In a robot's spring balancer, a rod links the compressed springs to the arm. It slides in and out of a closed drum with every move.

1. Datum: the flat face of the eye that joins the rod to the arm. The eye has an M20 thread, 36 mm deep, square to that face.
2. At the other end a piston seats 551 mm from the datum, in a pocket of 40 mm diameter and 8 mm depth. An M20 screw holds it and enters the rod by 38 mm.
3. Between them the rod runs in two PTFE-lined bushes of 40 mm bore, centres 55 mm apart, and through a wiper for 40 mm.
4. Pull: 5.3 to 14.7 kN, varying with each move. Stroke: 290 mm.
5. Wood dust settles on the exposed length.
6. We need 40 a year.

Dust and a lined bush decide the surface: the rod has to be hard, smooth and rustproof. I take bright bar of 42CrMo4, ground and hard-chromed, at 39.92 mm, which leaves 0.08 mm to run in the bushes.

One diameter goes all the way from eye to piston, 551 mm, so there is no step to pass the wiper. The ends have 1 mm chamfers to spare its lip in assembly.

At the eye a turned M20 stud, 30 mm long, draws the rod's shoulder against the flat face. Behind the thread lies a 16 mm neck in which the threading tool runs out. It is the weakest section: 14,700/201 = 73 MPa at full pull and 26 MPa at the least, modest for this steel even under repeated load. At the piston the end is tapped M20 to a depth of 42 mm, 4 mm more than the screw enters.

The part in CadQuery (millimetres):

```python
"""Balancer rod."""

import math
import cadquery as cq

SHOULDER = (-390, 360)  # from the turret's underside
RUNNING, LEAD = 0.08, 1  # off a shaft that runs; lead-in chamfer
PITCH = {3: 0.5, 4: 0.7, 5: 0.8, 6: 1, 8: 1.25, 10: 1.5, 12: 1.75, 16: 2, 20: 2.5}
TRUNNION = (246, 356)
LUG_RADIUS = 250
DRUM_FRONT = -295
ROD_D = 40
ROD_STUD = 30
SPRING_LONGEST = 520


def point_depth(d):
    return d / 2 / math.tan(math.radians(59))


def Tapped(d, depth):
    """A blind thread, with the core hole three pitches deeper."""
    core, deep = round(d - PITCH[d] - 0.01, 1), depth + 3 * PITCH[d]
    return (
        cq.Workplane("XZ")
        .polyline([(0, -deep - point_depth(core)), (core / 2, -deep), (core / 2, -depth), (d / 2, -depth), (d / 2, 0), (0, 0)])
        .close()
        .revolve(360, (0, 0), (0, 1))
    )


ROD_SHORTEST = round(math.dist(TRUNNION, SHOULDER)) - LUG_RADIUS
SPRING_SEAT, ROD_NECK = DRUM_FRONT + 6, 58
ROD_L = ROD_SHORTEST + SPRING_SEAT + SPRING_LONGEST - ROD_NECK

rod = cq.Workplane("XY").circle((ROD_D - RUNNING) / 2).extrude(ROD_L - 8).edges("%CIRCLE").chamfer(LEAD)
neck = cq.Workplane("XY").circle(8).extrude(-5)
stud = cq.Workplane("XY", origin=(0, 0, -ROD_STUD)).circle(10).extrude(ROD_STUD - 5).edges("%CIRCLE").chamfer(1.5)

result = rod.union(neck).union(stud).cut(Tapped(20, 42).translate((0, 0, ROD_L - 8)))
```
